- A small roller at the front of a robotic mower turns on this axle.
- The roller's bore is Ø6.3 and 39.2 mm long.
- The fork that carries it measures 46.8 mm over its two plastic legs, each 3.2 mm thick, with Ø6.2 holes.
- Worst load: 88 N on the roller, when it alone carries the mower. Speed is about 115 rpm.
- It goes in from one side after the roller is in place, must not wander out, and comes out again to change a worn roller.
- Wet grass and soil.
- Two per mower, 40,000 a year.

With 88 N in the middle of a 43.6 mm span, bending is 88 × 43.6 / 4 = 960 N mm. A 6 mm pin then sees 45 MPa, which soft steel carries easily, so no hardening is needed.

At 40,000 a year, heading from wire wastes almost nothing. I use C10C with a head 10 mm across and 2 mm high, which stops the axle on one side of the fork. At the other end a groove 5 mm in diameter and 0.8 mm wide takes a standard snap-on clip, which comes off with a screwdriver. The groove is rolled, so the part never goes on a lathe.

Head and groove are 47 mm apart, 0.2 mm more than the fork, so the legs are not pinched. Another 2.2 mm beyond the groove backs the clip and ends in a chamfer for threading through. Zinc plating of 8 µm slows rust, though the roller will wear it away in time.

The part in build123d (millimetres):

```python
"""Caster axle."""

import math
from build123d import *

FORK_GAP = 40
FORK_LEG = 4
AXLE_D = 6


def outline(corners, grow=0, z=0):
    """A closed wire through corners (x, y[, radius]), counter-clockwise, set out by grow."""
    points, bends = [Vector(c[0], c[1], z) for c in corners], []
    for k, corner in enumerate(corners):
        a, b = (points[k] - points[k - 1]).normalized(), (points[(k + 1) % len(points)] - points[k]).normalized()
        turn = math.atan2(a.cross(b).Z, a.dot(b))
        out = Vector(a.Y + b.Y, -a.X - b.X, 0).normalized()
        tip = points[k] + out * grow / math.cos(turn / 2)
        r = max(corner[2] + math.copysign(1, turn) * grow, 0.2) if corner[2:] and corner[2] else 0
        reach, sag = r * abs(math.tan(turn / 2)), r / math.cos(turn / 2) - r
        bends.append((tip - a * reach, tip - out * math.copysign(sag, turn), tip + b * reach))
    edges = []
    for (start, middle, end), following in zip(bends, bends[1:] + bends[:1]):
        edges += [Edge.make_three_point_arc(start, middle, end)] if (end - start).length > 1e-6 else []
        edges += [Edge.make_line(end, following[0])] if (following[0] - end).length > 1e-6 else []
    return Wire(edges)


def turned(*points):
    """A body of revolution about z through (r, z[, corner radius])."""
    return Solid.revolve(Plane.XZ * Face(outline(points)), 360, Axis.Z)


AXLE_HEAD = FORK_GAP / 2 + FORK_LEG - 0.5  # the axle's head and clip lie this far from the middle

grip = 2 * AXLE_HEAD
with BuildPart() as axle:
    add(turned((0, 2), (5, 2, 0.6), (5, 0), (AXLE_D / 2, 0), (AXLE_D / 2, -grip), (2.5, -grip), (2.5, -grip - 0.8), (AXLE_D / 2, -grip - 0.8),
               (AXLE_D / 2, -grip - 2.5), (AXLE_D / 2 - 0.5, -grip - 3), (0, -grip - 3)))

result = axle.part
```
